Each half of a pool robot's brush turns on a hollow core, and this part closes the core's inner end and carries it on a fixed 6 mm stainless pin. Measure from the core's end face, positive into the core. The bore is 32.95 mm at the mouth and narrows by 0.6 degrees a side; the core is 37 mm across outside. The pin reaches to +11 mm. A fixed hub round it, 11 mm across, ends at +2 mm, and a fixed blade stands at -2.3 mm. The rubber sleeve leaves a space 39.2 mm across in front of the core. It runs at 90 rpm in sandy pool water under up to 8 N, and the core must flood and drain through it. Build rate: 60,000 a year.

Plug and bearing can be one piece if the material slides on wet steel, so I mould it in acetal.

The plug's rim is 2 mm thick and 33.16 mm across at the mouth. That is about 0.2 mm over the bore, and it tapers with it, so it grips along its length. A 1.5 mm flange, 37 mm across, stops it on the core's end and clears the blade by 0.8 mm.

The web starts at 2.3 mm, which keeps it 0.3 mm off the fixed hub. From there a bearing 9 mm long surrounds the pin, with a bore of 6.2 mm at its tight end and 6.4 at the other. The pin fills 8.7 mm of it, but because of the taper it bears only near the tight end at first. Once 0.011 mm has worn off there, it bears on 1 mm of length, and the pressure is 8 / (6 x 1) = 1.3 MPa. At 90 rpm the bore slides at 0.028 m/s, which makes 0.04 MPa m/s. Dry acetal on steel stands about 0.1, so it can run without grease. As the bore wears in, the pressure falls toward 8 / (6 x 8.7) = 0.15 MPa. Three 4 mm holes in the web let water in and out.

CAD program (CadQuery, mm):

```python
"""Brush end."""

import cadquery as cq

BRUSH_GAP = 5
CORE_X = 4
CORE_R = 18.5

CORE_WALL = 2
SUPPORT_HUB, BRUSH_PIN = 6, 6


def make_brush_end():
    """It plugs the core's inner end, and runs on the support's pin."""
    r, flange, web = CORE_R - CORE_WALL, CORE_X - BRUSH_GAP / 2, SUPPORT_HUB + 0.3 - CORE_X
    plug = (
        cq.Workplane("XZ")
        .polyline([
            (r - 2, -flange), (CORE_R, -flange), (CORE_R, 0), (r + 0.08, 0),
            (r, 6.5), (r - 0.4, 7), (r - 1.9, 7), (r - 2, web + 2), (5.4, web + 2),
            (5.2, web + 9), (BRUSH_PIN / 2 + 0.1, web + 9), (BRUSH_PIN / 2 + 0.2, web), (r - 2.1, web),
        ])
        .close()
        .revolve(360, (0, 0), (0, 1))
    )
    # the core floods and drains through these
    holes = (
        cq.Workplane("XY", origin=(0, 0, web))
        .polarArray(10, 0, 360, 3)
        .circle(4 / 2)
        .extrude(2)
    )
    return plug.cut(holes)


result = make_brush_end()
```
